A padlock hasp's strap swings on this pin, outdoors and greased once at assembly. The pin runs through three knuckles with 4.3 mm bores: a fixed middle one 19.2 mm long, and two that belong to the strap, with their inner faces 19.8 mm and their outer faces 39.5 mm apart. The door's surface lies 4.15 mm from the axis, the hinge passes 500 N across the pin, and nobody may be able to draw the pin out once it is fitted; 200,000 a year.

Since the pin must never come out, it gets a solid head at both ends. It is 304 wire, 4 mm thick, which leaves 0.3 mm of play in the fixed knuckle. Double shear at 500 N is 500 / (2 × 12.6) = 20 MPa; the bending depends on where the knuckles bear, and has to be tested.

The first head is cold formed, 7 mm across and 1.6 mm thick. It takes about 4.8 mm of wire, little more than one diameter, so it upsets without buckling. Its 3.5 mm radius clears the door by 0.65 mm.

The tail goes in straight and is peened at assembly to a domed head of 6.5 × 1.6 mm. Peening also swells the last 3 mm of the shank to fill the strap's bore, so the pin turns with the strap. The heads sit 39.5 mm apart, on the strap's knuckles, and leave the middle knuckle its 0.6 mm of end play.

The part in CadQuery (millimetres):

```python
"""Hinge pin. Origin under the head, shank toward +z. straight_tail is the tail's length before riveting; 0 gives the riveted pin."""

import cadquery as cq

PIN_D, PIN_PLAY = 4, 0.3  # a thin pin keeps the pull close to the sheet, which bends less
BORE_R = (PIN_D + PIN_PLAY) / 2
STRAP_W = 39.5
HEAD_D, HEAD_H, HEAD_R, ROOT_R = 7, 1.6, 0.4, 0.2
GRIP = STRAP_W  # both heads seat on the strap; the leaf's knuckle keeps its end play between them
TAIL_D, TAIL_R = 6.5, 1.2  # solid second head, peened to a dome
SWELL_L, SWELL_TAPER = 3, 1  # peening swells the shank tight in the strap's last knuckle
LEAD_IN = 0.5  # chamfer on the straight tail before riveting
straight_tail = 0

section = (
    cq.Workplane("XZ")
    .moveTo(0, -HEAD_H)
    .lineTo(HEAD_D / 2 - HEAD_R, -HEAD_H)
    .tangentArcPoint((HEAD_D / 2, -HEAD_H + HEAD_R), relative=False)
    .lineTo(HEAD_D / 2, -HEAD_R)
    .tangentArcPoint((HEAD_D / 2 - HEAD_R, 0), relative=False)
    .lineTo(PIN_D / 2 + ROOT_R, 0)
    .tangentArcPoint((PIN_D / 2, ROOT_R), relative=False)
)

if straight_tail:
    section = (
        section
        .lineTo(PIN_D / 2, GRIP + straight_tail - LEAD_IN)
        .lineTo(PIN_D / 2 - LEAD_IN, GRIP + straight_tail)
        .lineTo(0, GRIP + straight_tail)
    )
else:
    section = (
        section
        .lineTo(PIN_D / 2, GRIP - SWELL_L - SWELL_TAPER)
        .lineTo(BORE_R, GRIP - SWELL_L)
        .lineTo(BORE_R, GRIP)
        .lineTo(TAIL_D / 2 - ROOT_R, GRIP)
        .tangentArcPoint((TAIL_D / 2, GRIP + ROOT_R), relative=False)
        .lineTo(TAIL_D / 2, GRIP + HEAD_H - TAIL_R)
        .tangentArcPoint((TAIL_D / 2 - TAIL_R, GRIP + HEAD_H), relative=False)
        .lineTo(0, GRIP + HEAD_H)
    )

pin = section.close().revolve(360, (0, 0, 0), (0, 1, 0))

result = pin
```
